The power lead of a 200 V servo motor, pulsed from a bus of up to 400 V, enters through a small box on the motor's side. The origin is where the lead's axis meets the frame; +y points to the motor's rear.

- Cover a 10.4 x 7.2 mm wire window centred at (0, 2.7). Also cover an earth screw at (11, -7.5) with a 6 mm washer, 3.6 mm high in all, whose lug points to the middle.
- The frame's flat is 38 mm wide over its R0.7 edges and ends at y = 9.
- Two M3 x 25 screws at (±11, 0) thread into a 4.8 mm frame wall. They also hold a 3 mm thick lead clamp on the box's outer face.
- A 1 mm rubber gasket on the frame must be squeezed to 0.8 mm.
- The 6 mm lead wears an 8.4 mm ferrule, which must pass; a rubber neck, 8.7 mm across when free and swollen to 9.0 mm by the lead, seals the hole.
- Outer face at most 28 mm from the frame.
- IP44, flame-retardant, 20,000 a year.

Live wires and a yearly run of 20,000 point to a moulding in flame-retardant PBT-GF30 V0. The mould parts at the rim and needs no slides.

The outline is 37 x 22 mm, shifted 2.2 mm away from the motor's rear. So it stops 0.2 mm short of the frame's end and still clears the earth washer by about 0.7 mm inside its 2 mm walls.

The screws set the depth. With 18 mm of box and 3 mm of clamp, a 25 mm screw reaches 4 mm into the 4.8 mm wall, without entering the motor. Each screw runs in a column 7.6 mm across, tied to the side wall by a 1 mm rib, so tightening does not bend the roof.

The columns end in stops 0.8 mm beyond the rim. They meet the frame and fix the gasket's squeeze at a fifth, however hard the screws are tightened. The lead hole is 9 mm, which passes the ferrule.

The part in CadQuery (millimetres):

```python
"""Terminal box. z = 0 lies on the frame. It is threaded on the power lead with grommet and clamp, and slides up once the earth lug is screwed down"""

from math import radians, tan
import cadquery as cq

GASKET_GAP = 0.8
DRAFT = 1
MOULD_R = 0.6  # inside corners of the mouldings
CLEAR = {2: 2.2, 2.5: 2.9, 3: 3.4}  # clearance holes
POWER_LEAD_Z = 45
COVER_WALL = 2
COLUMN_R = 3.8
STOP_R = 2.6
LEAD_HOLE = 9  # passes the power lead's ferrule
CLAMP_SPAN = 22
BOX_W = 37
BOX_H = 22
BOX_R = 3
BOX_DEPTH = 18
BOX_Z = 47.2
BOX_RIB = 1


def lean(height, angle=DRAFT):
    return height * tan(radians(angle))


CLAMP_SCREWS = [(CLAMP_SPAN / 2, 0), (-CLAMP_SPAN / 2, 0)]


def box_outline(z, inset=0.0):
    """The terminal box's outline; the origin lies on the lead."""
    outline = cq.Sketch().rect(BOX_W - 2 * inset, BOX_H - 2 * inset).vertices().fillet(BOX_R - inset)
    return cq.Workplane("XY", origin=(0, POWER_LEAD_Z - BOX_Z, z)).placeSketch(outline)


def box_columns(z, d, rib, depth):
    """Two columns round the clamp screws, each with a rib out to the side wall."""
    plane = cq.Workplane("XY", origin=(0, 0, z))
    columns = plane.pushPoints(CLAMP_SCREWS).circle(d / 2).extrude(depth, taper=-DRAFT / 2)
    ribs = (
        cq.Workplane("XY", origin=(0, 0, z))
        .rarray((BOX_W + CLAMP_SPAN) / 2, 1, 2, 1)
        .rect((BOX_W - CLAMP_SPAN) / 2, rib)
        .extrude(depth, taper=-DRAFT / 2)
    )
    return columns.union(ribs)


def box_room():
    depth = BOX_DEPTH - GASKET_GAP - COVER_WALL
    return (
        box_outline(GASKET_GAP, COVER_WALL)
        .extrude(depth, taper=DRAFT)
        .faces(">Z")
        .edges()
        .fillet(MOULD_R)
        .cut(box_columns(GASKET_GAP, 2 * COLUMN_R, BOX_RIB, depth))
    )


# stops that limit the gasket's squeeze
stops = cq.Workplane("XY").pushPoints(CLAMP_SCREWS).circle(STOP_R).extrude(GASKET_GAP)
screw_holes = (
    cq.Workplane("XY")
    .pushPoints(CLAMP_SCREWS)
    .circle(CLEAR[3] / 2 + lean(BOX_DEPTH, DRAFT / 2))
    .extrude(BOX_DEPTH, taper=DRAFT / 2)
)
lead_hole = cq.Workplane("XY").circle(LEAD_HOLE / 2).extrude(BOX_DEPTH)

box = (
    box_outline(GASKET_GAP)
    .extrude(BOX_DEPTH - GASKET_GAP, taper=DRAFT)
    .cut(box_room())
    .union(stops)
    .cut(screw_holes)
    .cut(lead_hole)
)

result = box
```
